- Handle in the tail of a 14.5 kg garden robot; one person lifts the machine by it.
- Datum: the middle of an upright wall that the handle stands on. Two 4.8 mm holes lie 60 mm to either side, at datum height, and can be reached from behind the wall.
- Between them the wall has a recess for fingertips, 96 mm wide, 35 mm high and 9 mm deep, centred on the datum.
- The surrounding pocket is 155 mm wide and reaches from 41 mm below the datum to 18 mm above it.
- At datum height, the machine's round tail limits the depth to about 30 mm in the middle and 16 mm at 74 mm to the side.
- Four fingers need at least 20 mm of depth behind the handle, recess included.
- Load: 145 N upward.
- Sun, rain, wet hands. 30,000 a year.

Four fingers have to curl behind a bar that may not stand out of the tail. The bar therefore bridges a gap 96 mm wide and 20 mm deep in the middle; with the wall's recess that makes 29 mm.

Glass-filled PP is stiff and stands wet. It is injection moulded as a hollow shape, open toward the wall, with 2.8 mm walls. Over the gap the bar is about 10 mm deep and 27 mm high. Against an upward pull, only the screws hold it, 120 mm apart. With 145 N in the middle, the moment is 145 × 120 / 4 = 4,350 N mm. The front wall alone (2.8 × 27 mm, 340 mm³) sees 13 MPa.

Two ribs, 1.6 mm thick at the wall and 2 mm where the fingers bear, run along the open back, so that fingers bear on ribs as well as on the edges. Square edges would dig into the fingers under 145 N. The two long edges of the bar's underside are therefore rounded by 1 mm, and the other long edges over the gap, on the ribs and on the rims above and below them, by 0.5 mm. That leaves each rib a flat 1 mm wide. The mould half that fills the gap forms the rounds at the back. The gap's ends lean 4°, because the mould's halves shut there. Each foot has a boss with an 18 mm deep hole for a 4.2 mm thread-forming screw from behind.

The model, in FreeCAD:

```python
"""Grip bar.
x across, y forward, z up; the datum on the wall lies at x = 0, y = -457, z = 182, and the bar stands out from it toward -y."""

import math
import FreeCAD as App
import Part
from FreeCAD import Vector

DRAFT, FINE, SHUT_OFF = 1.0, 0.6, 4  # degrees: on walls; on ribs and bosses; where the mould's halves shut on each other
WALL = 3.0
PILOT = {2.2: 1.8, 2.9: 2.4, 3.5: 2.9, 4.2: 3.5}  # mouths of the cored holes for thread-forming screws
BOSS = {2.2: 5.0, 2.9: 6.2, 3.5: 7.4, 4.2: 8.6}
TAIL_Y = -290
TAIL_R = 202
GRIP_BAR = [(74, 170, 4), (74, 186, 10), (56, 198, 12)]
GRIP_BACK = -454
GRIP_SCREWS = [(60, 182)]
FINGER_ROOM = [(48, 164.5, 6), (48, 199.5, 6)]
BAR_INNER_R = 187
FINGER_EDGES = (1, 0.5)  # radii on the underside's two long edges, and on the other long edges over the gap


def tan(degrees):
    return math.tan(math.radians(degrees))


def both(points):
    """The points and their mirror images in x."""
    return [(side * p[0], *p[1:]) for p in points for side in ((1, -1) if p[0] else (1,))]


def mirrored(half):
    """A whole outline from its right half."""
    return [*half, *[(-p[0], *p[1:]) for p in reversed(half) if p[0]]]


def rect(x0, x1, z0, z1, r=0):
    return [(x0, z0, r), (x1, z0, r), (x1, z1, r), (x0, z1, r)]


def oblong(x, z, wide, long, r=0):
    return rect(x - wide / 2, x + wide / 2, z - long / 2, z + long / 2, r)


def grown(corners, grow):
    """Corners (x, z, radius) in counterclockwise order, their sides moved outward by grow."""
    out = []
    for before, (x, z, r), after in zip(corners[-1:] + corners[:-1], corners, corners[1:] + corners[:1]):
        u = Vector(x - before[0], 0, z - before[1]).normalize()
        v = Vector(after[0] - x, 0, after[1] - z).normalize()
        step = grow / (1 + u.dot(v))
        out.append((x + (u.z + v.z) * step, z - (u.x + v.x) * step, r + grow if r else 0))
    return out


def outline(corners, depth, grow=0):
    """The wire, at y = -depth, of a polygon whose corners (x, z, radius) are rounded."""
    corners, ends = grown(corners, grow), []
    for before, (x, z, r), after in zip(corners[-1:] + corners[:-1], corners, corners[1:] + corners[:1]):
        at = Vector(x, -depth, z)
        u = (Vector(before[0], -depth, before[1]) - at).normalize()
        v = (Vector(after[0], -depth, after[1]) - at).normalize()
        half = math.acos(u.dot(v)) / 2
        middle = at + (u + v).normalize() * (r / math.sin(half) - r)
        ends.append((at + u * (r / math.tan(half)), middle, at + v * (r / math.tan(half)), r))
    edges = []
    for (a, middle, b, r), following in zip(ends, ends[1:] + ends[:1]):
        if r:
            edges.append(Part.Arc(a, middle, b).toShape())
        edges.append(Part.LineSegment(b, following[0]).toShape())
    return Part.Wire(edges)


def prism(corners, z0, z1, draft=DRAFT, grow=0):
    """An outline raised toward -y from z0, where its sizes hold, to z1. It narrows by the draft, or widens if that is negative."""
    far = grow - (z1 - z0) * tan(draft)
    return Part.makeLoft([outline(corners, z0, grow), outline(corners, z1, far)], True, True)


def peg(x, z, d, z0, z1, draft):
    """A round of diameter d at z0 that narrows by the draft toward z1."""
    high = z1 - z0
    return Part.makeCone(d / 2, d / 2 - high * tan(draft), high, Vector(x, -z0, z), Vector(0, -1, 0))


def spun(profile, x=0, y=0):
    """A profile of (radius, z) revolved about the upright at x, y."""
    points = [Vector(x + r, y, z) for r, z in profile]
    face = Part.Face(Part.makePolygon(points + points[:1]))
    return face.revolve(Vector(x, y, 0), Vector(0, 0, 1), 360)


def grip_bar(inset):
    face = spun([(0, 150), (TAIL_R - 3 - inset, 150), (TAIL_R - 5 - inset, 191 - inset / 2), (TAIL_R - 19 - inset, 206 - inset / 2), (0, 206 - inset / 2)], 0, TAIL_Y)
    return prism(mirrored(GRIP_BAR), -GRIP_BACK + WALL, 500, DRAFT, -inset).common(face)


def finger_gap():
    """The bar bridges it."""
    half = FINGER_ROOM[0][0]
    room = Part.makeCylinder(BAR_INNER_R, 50, Vector(0, TAIL_Y, 160))
    return prism(rect(-half, half, 160, 210), -GRIP_BACK, 500, SHUT_OFF).common(room)


back = -GRIP_BACK + WALL
inside = [peg(x, z, BOSS[4.2], back, 500, -FINE) for x, z in both(GRIP_SCREWS)]
inside += [prism(oblong(0, z, 2 * GRIP_SCREWS[0][0], 1.6), back - 1, 500, -FINE) for z in (179, 186)]  # the fingers bear on these ribs
bar = grip_bar(0).cut(grip_bar(2.8).cut(inside)).removeSplitter()
bar = bar.cut(finger_gap()).removeSplitter()

# the fingers press on these edges; the underside's front round runs on up the bar's ends
(under, behind), low = FINGER_EDGES, GRIP_BAR[0][1] + 2  # of the long edges, only the underside's two lie below this level
bar = bar.makeFillet(behind, [e for f in bar.Faces if isinstance(f.Surface, Part.Cylinder) for e in f.Edges if e.Length > 50 and e.CenterOfMass.z > low])
bar = bar.makeFillet(under, [e for e in bar.Edges if e.Length > 50 and e.CenterOfMass.z < low])

pilots = [peg(x, z, PILOT[4.2], back, back + 18, FINE) for x, z in both(GRIP_SCREWS)]
result = bar.cut(pilots).removeSplitter()
Part.show(result)
```
